A talking toy is switched on from underneath by a thumb. The switch sits inside the case, and this piece carries the press to it.

All heights are from the table the toy stands on, in mm:
- Underside of the case: 0.8. Round the button it is dished, up to 1.5 at the hole's edge.
- Hole through the case floor: 5.9 across; the floor's inner face is at about 2.8. The hole is halved by the case's seam, so the piece can be laid in from inside.
- Switch stem: 3.5 across, pointing down, tip at 2.45; 2.6 N, 0.25 stroke. The switch's body begins at 5.7.
- A small circuit board stands 3.9 behind the hole's axis.

It must not touch the table, fall out or hold the switch down. 50,000 are needed a year.

The cap is trapped rather than fastened: it slips over the switch's stem, and a flange wider than the hole keeps it in. It is small, white and made in numbers, so I mould it in ABS.

The body is 5.4 mm across with 1 degree of draft, about 0.3 mm clear of the hole all round. It is 3.7 mm long and ends level with the underside, 0.8 mm off the table. In the dish it stands 0.7 mm proud, where a thumb finds it.

The flange measures 6.8 mm, which laps the hole by 0.45 mm a side and stays 0.5 mm off the board behind. It lies 0.35 to 0.45 mm above the floor, which rises from the seam, so a cap that drops onto it still hangs at least 0.35 mm off the table. A socket of 3.7 mm takes the stem, with a chamfer to lead it in. Its floor just meets the stem's tip, so the switch isn't held down. The outer edge is rounded to 0.5 mm.

The part in CadQuery (millimetres):

```python
"""Power cap. z points up into the case; z = 0 is the cap's outer end, 0.8 over the table."""

import math
import cadquery as cq

UNDERSIDE = 0.8  # height of the case's underside over the table, at the seam
SWITCH_BUTTON = 3.5
POWER_PIN_Z = 8.3
POWER_REACH = 5.85
CAP_D, CAP_H, CAP_Z, CAP_FLANGE_D, CAP_FLANGE_T = 5.4, 3.7, UNDERSIDE, 6.8, 1.25


def slope(degrees):
    return math.tan(math.radians(degrees))


cap = (
    cq.Workplane("XZ")
    .polyline([(0, 0), (CAP_D / 2 - CAP_H * slope(1), 0), (CAP_D / 2, CAP_H), (0, CAP_H)])
    .close()
    .revolve(360, (0, 0), (0, 1))
    .faces("<Z").edges().fillet(0.5)
)
# the flange keeps it in the case
flange = cq.Workplane("XY", origin=(0, 0, CAP_H - CAP_FLANGE_T)).circle(CAP_FLANGE_D / 2).extrude(CAP_FLANGE_T)
# it slips over the switch's 3.5 stem
stem = (
    cq.Workplane("XY", origin=(0, 0, POWER_PIN_Z - POWER_REACH - CAP_Z))
    .circle(SWITCH_BUTTON / 2 + 0.1)
    .extrude(CAP_H)
)
cap = cap.union(flange).cut(stem)
cap = cap.faces(">Z").edges(cq.selectors.RadiusNthSelector(0)).chamfer(0.3)

result = cap
```
